This part holds a worm gear that tilts a robot's screen, on top of its mast. Datum: tilt axis; x left, y rearward, z up the mast, which leans 3° back.
- Tilt shaft: two flanged bearings, 19 x 5 (flange 21 x 1), inner faces at x = ±11.3.
- Worm on y = 26.1: two 19 x 5 bearings, inner faces at z = ±16, upper one flanged; 9.8 mm tail to z = −59.5, set screw reached from behind at −55.5.
- Worm wheel: 38.1 across, 8 wide.
- Mast: tube 30.9 square inside, wall 2, about the worm's axis, top at z = −37; M4 side screws at −47.
- Plates at z = 21.1 and −61: M3, 22.4 square. On the lower one the tilt motor's two M3 screw heads stand 1.7 high, 8.5 each side of the worm's axis.
- Rear, y = 43.6: M3 at x ±9, z 6 and −13. Left, x = 15.3: M3 at y 18.5, z ±9.5.
- Stop pins, 5 mm, both sides, for the head's arms, 16 wide at the neck: (y, z) = (−3.6, 15.1), (−7.1, −13.8); 730 N each.
- Gear force 250 N; 300 N lift from below, or 150 N at the head's foot, up to 140 ahead. 40 yearly.

Two crossed shafts must keep a centre distance of 26.1 mm under 250 N, so all four bearings sit in one piece. It is milled from a 6061 block. Each pair of seats is bored in one pass and so lies in line.

The lower end is a spigot, 30.6 mm square and 24 long, that drops into the tube with about 0.15 mm of play a side. Above it the block steps out 2.2 mm in front and behind. These shoulders rest on the tube's walls and carry the head's weight; the two M4 screws only help to keep it from tipping the frame forward. A lift loads them more, as it heels the frame over its rear shoulder, 16.5 mm behind them. 300 N under the chin, 47 mm ahead of that shoulder, pulls them with up to 430 N each, and 150 N at the head's foot, 183 mm ahead, with up to 830 N each. That is 104 MPa on the aluminium tube's 2 mm wall, which bears it.

A 16 mm slot takes the 8 mm worm wheel and leaves cheeks of 7.3 mm. Each tilt bearing sits 4 mm deep with its flange outside. A window behind the slot lets wheel and worm mesh.

The front chin ends in a flat underside at z = −21, which gives a lift from below a place to bear. The stop pins press into 4.98 mm holes, clear of the bearing seats by 3.5 mm. A 15 mm bore passes the worm's tail, and a 3.5 mm hole behind admits the key. The tube covers that hole, so the set screw is tightened before the spigot goes in.

The part in CadQuery (millimetres):

```python
"""Gear frame."""

import math
import cadquery as cq

PITCH = {2.5: 0.45, 3: 0.5, 4: 0.7, 5: 0.8, 6: 1.0}
LEAD_IN = 0.3
SIDES = (1, -1)  # left, right
UP = (0, 0, 1)
DOWN = (0, 0, -1)
RIGHT = (-1, 0, 0)
AHEAD = (0, -1, 0)
BEARING_6800 = (10, 12.9, 19, 5)
BEARING_FLANGE = (21, 1)  # F6800
LEAN = 3
TUBE_TOP = 827
WORM_Y, TILT_HEIGHT = 26.1, 864
TILT_RANGE, OVERRUN = (-35, 15), 2  # forward is positive; the stop pins stand that far past each end, in front just short of the mast
FRAME_HALF, FRAME_FRONT, FRAME_TOP, FRAME_CHIN, FRAME_R = 15.3, -13, 21.1, -21, 5
SHOULDER_Z, SPIGOT_Z, SPIGOT_R, SPIGOT_BORE, SPIGOT_RECESS = TUBE_TOP - TILT_HEIGHT, -61, 2, 15, (24, 3)
FRAME_STEP = 17.5
FRAME_BACK = WORM_Y + FRAME_STEP
SLOT_W, SLOT_Y, WINDOW_Y, WINDOW_HALF = 16, 13.5, 22, 15.5
WORM_BEARING_Z = 16
WORM_SET_Z = -55.5
SPIGOT_SCREW_Z = -47
CORNER_PITCH = 22.4
ARM_NECK = 8
STOP_R = 15.5
STOP_PIN = 5
SENSOR_POSTS = [(18.5, 9.5), (18.5, -9.5)]
SOUND_SCREWS = [(9, 6), (-9, 6)]
HOUSING_SCREWS = [(9, -13), (-9, -13)]


def tapped(at, along, size, depth):
    """A blind thread, drilled two pitches deeper, with the drill's point."""
    drill = size - PITCH[size]
    end = depth + 2 * PITCH[size]
    tool = (
        cq.Workplane("XZ")
        .polyline([(0, 0), (size / 2, 0), (size / 2, depth), (drill / 2, depth), (drill / 2, end), (0, end + 0.3 * drill)])
        .close()
        .revolve(360, (0, 0, 0), (0, 1, 0))
    )
    return tool.val().moved(cq.Plane(origin=at, normal=along).location)


def square(pitch, x=0, y=0):
    return [(x + i * pitch / 2, y + j * pitch / 2) for i in SIDES for j in SIDES]


def stop_place(angle, side):
    """Where a pin meets the arm's neck at that tilt, in the gear's frame."""
    turn = math.radians(angle + side * OVERRUN + LEAN) + side * math.asin((ARM_NECK + STOP_PIN / 2) / STOP_R)
    return -STOP_R * math.cos(turn), -STOP_R * math.sin(turn)


STOP_PINS = [stop_place(TILT_RANGE[0], -1), stop_place(TILT_RANGE[1], 1)]
CORNERS = square(CORNER_PITCH, 0, WORM_Y)
FRAME_LINE = [(FRAME_FRONT, FRAME_TOP), (FRAME_FRONT, FRAME_CHIN), (WORM_Y - FRAME_STEP, FRAME_CHIN), (WORM_Y - FRAME_STEP, SHOULDER_Z), (FRAME_BACK, SHOULDER_Z), (FRAME_BACK, FRAME_TOP)]
FRAME_THREADS = [*(((x, y, FRAME_TOP), DOWN, 3, 7) for x, y in CORNERS), *(((x, y, SPIGOT_Z), UP, 3, 7) for x, y in CORNERS),
                 *(((x, FRAME_BACK, z), AHEAD, 3, 6.5) for x, z in SOUND_SCREWS + HOUSING_SCREWS), *(((FRAME_HALF, y, z), RIGHT, 3, 5) for y, z in SENSOR_POSTS)]
KEY_HOLE, STOP_FIT = 3.5, STOP_PIN - 0.02
FLANGE_SEAT = (BEARING_FLANGE[0] + 0.5, FRAME_TOP - WORM_BEARING_Z - BEARING_6800[3] + BEARING_FLANGE[1])

seat = BEARING_6800[2]

# the head, with its front corners and the corner under the chin rounded
head = (
    cq.Workplane("YZ", origin=(-FRAME_HALF, 0, 0))
    .polyline(FRAME_LINE)
    .close()
    .extrude(2 * FRAME_HALF)
    .edges("|X")
    .edges(cq.selectors.BoxSelector((-1, FRAME_FRONT - 1, FRAME_CHIN - 1), (1, WORM_Y - FRAME_STEP + 1, FRAME_TOP + 1)))
    .fillet(FRAME_R)
)
spigot = (
    cq.Workplane("XY", origin=(0, WORM_Y, SPIGOT_Z))
    .rect(2 * FRAME_HALF, 2 * FRAME_HALF)
    .extrude(SHOULDER_Z - SPIGOT_Z)
    .edges("|Z")
    .fillet(SPIGOT_R)
    .faces("<Z")
    .edges()
    .chamfer(2 * LEAD_IN)
)

# bearing seats with the chamfers on their mouths
cross_bore = (
    cq.Workplane("XY")
    .polyline([
        (-FRAME_HALF, 0),
        (-FRAME_HALF, seat / 2 + LEAD_IN),
        (-FRAME_HALF + LEAD_IN, seat / 2),
        (FRAME_HALF - LEAD_IN, seat / 2),
        (FRAME_HALF, seat / 2 + LEAD_IN),
        (FRAME_HALF, 0),
    ])
    .close()
    .revolve(360, (0, 0, 0), (1, 0, 0))
)
flange_z = FRAME_TOP - FLANGE_SEAT[1]
seat_end = -WORM_BEARING_Z - BEARING_6800[3]
recess_z = SPIGOT_Z + SPIGOT_RECESS[1]
worm_bore = (
    cq.Workplane("XZ", origin=(0, WORM_Y, 0))
    .polyline([
        (0, FRAME_TOP),
        (FLANGE_SEAT[0] / 2, FRAME_TOP),
        (FLANGE_SEAT[0] / 2, flange_z),
        (seat / 2 + LEAD_IN, flange_z),
        (seat / 2, flange_z - LEAD_IN),
        (seat / 2, seat_end),
        (SPIGOT_BORE / 2, seat_end),
        (SPIGOT_BORE / 2, recess_z),
        (SPIGOT_RECESS[0] / 2, recess_z),
        (SPIGOT_RECESS[0] / 2, SPIGOT_Z),
        (0, SPIGOT_Z),
    ])
    .close()
    .revolve(360, (0, 0, 0), (0, 1, 0))
)

# the slot for the arm, open below, and the window to the worm
slot = (
    cq.Workplane("XZ", origin=(0, SLOT_Y, FRAME_R))
    .rect(SLOT_W, 2 * (FRAME_R - FRAME_CHIN))
    .extrude(SLOT_Y - FRAME_FRONT)
    .edges("|Y")
    .fillet(FRAME_R)
)
slot_mouth = cq.Workplane("XY", origin=(0, FRAME_FRONT, FRAME_CHIN - 2 * FRAME_R)).box(
    SLOT_W, WORM_Y - FRAME_STEP - FRAME_FRONT, 2 * FRAME_R - FRAME_CHIN, centered=(True, False, False)
)
window = (
    cq.Workplane("XZ", origin=(0, WINDOW_Y, 0))
    .rect(SLOT_W, 2 * WINDOW_HALF)
    .extrude(WINDOW_Y - SLOT_Y)
    .edges("|Y")
    .fillet(FRAME_R)
)

# screw, key and pin holes
spigot_screw = (
    cq.Workplane("YZ", origin=(-FRAME_HALF, WORM_Y, SPIGOT_SCREW_Z))
    .circle(4 / 2)
    .extrude(2 * FRAME_HALF)
)
key_hole = (
    cq.Workplane("XZ", origin=(0, FRAME_BACK, WORM_SET_Z))
    .circle(KEY_HOLE / 2)
    .extrude(FRAME_STEP)
)
stop_holes = (
    cq.Workplane("YZ", origin=(-FRAME_HALF, 0, 0))
    .pushPoints(STOP_PINS)
    .circle(STOP_FIT / 2)
    .extrude(2 * FRAME_HALF)
)

part = (
    head.union(spigot)
    .cut(cross_bore)
    .cut(worm_bore)
    .cut(slot)
    .cut(slot_mouth)
    .cut(window)
)
for hole in FRAME_THREADS:
    part = part.cut(cq.Workplane(obj=tapped(*hole)))
part = part.cut(spigot_screw).cut(key_hole).cut(stop_holes)

result = part
```
